Background: this compound gear takes the drive from a small servo's motor and passes it on at reduced speed. Heights count from its foot.

- It turns on a fixed, greased steel pin of 1.0 mm, between faces at 0 and 7.75 mm.
- Driving it: a brass pinion, 9 teeth, module 0.25, 20°, tip diameter 2.95, teeth 0.48 mm thick at the pitch circle. Centres 6.375 mm apart, heights -0.2 to 1.8.
- Driven by it: a wheel of 38 teeth, module 0.3, 20°, tip diameter 11.73, teeth 0.32 mm thick. Centres 7.05 mm apart, heights 5.3 to 7.3.
- Another wheel passes 4.1 mm from the pin's axis, from height 1.95 up.
- Speed about 2,800 rpm. Tooth forces at stall: 2.7 N from the motor, 9.7 N on the next wheel.
- 30,000 a year, indoors, 0 to 40 °C.

The centres fix the tooth counts: 2 x 6.375 / 0.25 - 9 = 42 for the wheel and 2 x 7.05 / 0.3 - 38 = 9 for the pinion. Speed decides the material. At 2,800 rpm on a steel pin and against brass, unfilled acetal slides well and won't grind its partners as glass fibre would.

Acetal is not strong, so the small pinion gets thick teeth, 1.93 modules at the pitch circle, with full round roots. The 1.5 mm wheel stays under the passing one, and a 3.6 mm shank carries the pinion up to its mate. The bore is 1.03 mm, which leaves about 0.6 mm of resin under the pinion's roots.

It is injection moulded through three gates in a ring, so that the wheel fills evenly and stays round. Each gate sits in a 0.4 mm well, which keeps its scar off the running face.

CAD program (build123d, mm):

```python
"""First gear."""

import math
from collections import namedtuple
from build123d import *

def polar(radius, degrees, about=(0, 0)):
    return about[0] + radius * math.cos(math.radians(degrees)), about[1] + radius * math.sin(math.radians(degrees))


BOTTOM_H, MIDDLE_H, TOP_H = 5.1, 12.5, 4.6
SEAM_Z = BOTTOM_H + MIDDLE_H
TOP_Z = SEAM_Z + TOP_H
SKIN = 0.8
ROOM_R = 0.4
DRAFT, SHUT_DRAFT = 0.5, 4.0
Stage = namedtuple("Stage", "module pinion wheel face pressure_angle pinion_tip wheel_tip thickness pinion_root_gap")
STAGE_1 = Stage(0.25, 9, 42, 1.5, 20, 1.4, 0.55, 1.93, 0.08)
STAGE_2 = Stage(0.3, 9, 38, 2.0, 20, 1.4, 0.55, 1.93, 0.09)
STAGE_3 = Stage(0.4, 9, 28, 2.9, 25, 1.15, 0.8, 1.7, 0.08)
STAGE_4 = Stage(0.5, 9, 29, 5.2, 20, 1.25, 0.55, 1.7, 0.16)
BACKLASH, WHEEL_ROOT_GAP = 0.04, 0.08


def centres(stage):
    return stage.module * (stage.pinion + stage.wheel) / 2


TO_THIRD, TO_SECOND, TO_FIRST, TO_MOTOR = 75, 132, 40, 186
THIRD_AT = polar(centres(STAGE_4), TO_THIRD)
SECOND_AT = polar(centres(STAGE_3), TO_SECOND, THIRD_AT)
FIRST_AT = polar(centres(STAGE_2), TO_FIRST, SECOND_AT)
END_PLAY = 0.2
GEAR_GAP = 0.45
Bearing = namedtuple("Bearing", "name bore d width")
UPPER_BEARING = Bearing("MR106", 6, 10, 2.5)
CEILING = TOP_Z - SKIN
UPPER_BEARING_Z = CEILING - END_PLAY - UPPER_BEARING.width
THIRD_TOP = UPPER_BEARING_Z - GEAR_GAP
THIRD_WHEEL_Z = THIRD_TOP - STAGE_3.face
SECOND_WHEEL_Z = THIRD_TOP + GEAR_GAP
SECOND_TOP = SECOND_WHEEL_Z + STAGE_2.face
FIRST_Z = THIRD_WHEEL_Z - GEAR_GAP - STAGE_1.face
FIRST_TOP = SECOND_TOP + GEAR_GAP - END_PLAY
SHANK_R = 1.8  # of the first gear, between wheel and pinion
GATES = 3
GATE_R = 2.7
WELL_D, WELL_H = 1.1, 0.4  # a well sinks a gate's scar below a working face
Pin = namedtuple("Pin", "at d length boss_r foot head")
FIRST_PIN = Pin(FIRST_AT, 1.0, 12, 1.3, FIRST_Z, FIRST_TOP)
PIN_PLAY = 0.03
PIN_LEAD = 0.15
UP = (Align.CENTER, Align.CENTER, Align.MIN)
ABOVE = (0, 0, 1)


def level(z):
    return Plane.XY.offset(z)


def slope(height, angle=DRAFT):
    return height * math.tan(math.radians(angle))


def gear_outline(stage, teeth, addendum, depth, thickness, first_tooth):
    """Involute teeth, radial below the base circle. Each root is one arc, tangent to both flanks."""
    alpha, step = math.radians(stage.pressure_angle), 360 / teeth
    base = stage.module * teeth / 2 * math.cos(alpha)
    tip, root = stage.module * (teeth / 2 + addendum), stage.module * teeth / 2 - depth

    def lean(radius):
        return math.acos(min(base / radius, 1))

    def half_tooth(radius):
        return math.degrees(thickness / teeth + math.tan(alpha) - alpha - math.tan(lean(radius)) + lean(radius))

    def arc_bottom(radius):
        """Of the root arc that leaves the flanks at this radius."""
        gap = math.radians(step / 2 - half_tooth(radius))
        return radius * (math.cos(lean(radius)) - math.sin(gap)) / math.cos(lean(radius) + gap)

    foot = root
    for _ in range(30):
        foot += root - arc_bottom(foot)
    radii = [foot + (tip - foot) * k / 8 for k in range(9)]
    with BuildLine() as tooth:
        rise = Spline([polar(r, -half_tooth(r)) for r in radii])
        fall = Spline([polar(r, half_tooth(r)) for r in reversed(radii)])
        ThreePointArc(rise @ 1, polar(tip, 0), fall @ 0)
        ThreePointArc(fall @ 1, polar(root, step / 2), polar(foot, step - half_tooth(foot)))
    return Face(Wire([edge.rotate(Axis.Z, first_tooth + k * step) for k in range(teeth) for edge in tooth.edges()]))


def pinion_outline(stage, from_wheel):
    """A tooth points back toward the wheel."""
    depth = stage.module * stage.wheel_tip + stage.pinion_root_gap
    return gear_outline(stage, stage.pinion, stage.pinion_tip, depth, stage.thickness, from_wheel + 180)


def wheel_outline(stage, to_pinion):
    """A gap points toward the pinion."""
    depth = stage.module * stage.pinion_tip + WHEEL_ROOT_GAP
    return gear_outline(stage, stage.wheel, stage.wheel_tip, depth, math.pi - stage.thickness - BACKLASH / stage.module, to_pinion + 180 / stage.wheel)


def gear_bore(pin):
    """From the gear's foot to its upper thrust face, with a lead-in at the foot."""
    radius = (pin.d + PIN_PLAY) / 2
    with BuildPart(mode=Mode.PRIVATE) as bore:
        Cylinder(radius, pin.head - pin.foot, align=UP)
        Cone(radius + PIN_LEAD, radius, PIN_LEAD, align=UP)
    return bore.part


def gate_places(radius):
    return [polar(radius, 90 + k * 360 / GATES) for k in range(GATES)]


pinion_z = SECOND_WHEEL_Z - GEAR_GAP - FIRST_Z
with BuildPart() as gear:
    extrude(wheel_outline(STAGE_1, TO_MOTOR), STAGE_1.face, dir=ABOVE)
    Cone(SHANK_R + slope(pinion_z), SHANK_R, pinion_z, align=UP)
    fillet(gear.edges().filter_by_position(Axis.Z, STAGE_1.face, STAGE_1.face).filter_by(GeomType.CIRCLE).sort_by(SortBy.LENGTH)[-1], ROOM_R)
    extrude(level(pinion_z) * pinion_outline(STAGE_2, TO_FIRST), FIRST_TOP - FIRST_Z - pinion_z, dir=ABOVE)
    add(gear_bore(FIRST_PIN), mode=Mode.SUBTRACT)
    with Locations(gate_places(GATE_R)):
        Cone(WELL_D / 2, WELL_D / 2 - slope(WELL_H, SHUT_DRAFT), WELL_H, align=UP, mode=Mode.SUBTRACT)

result = gear.part
```
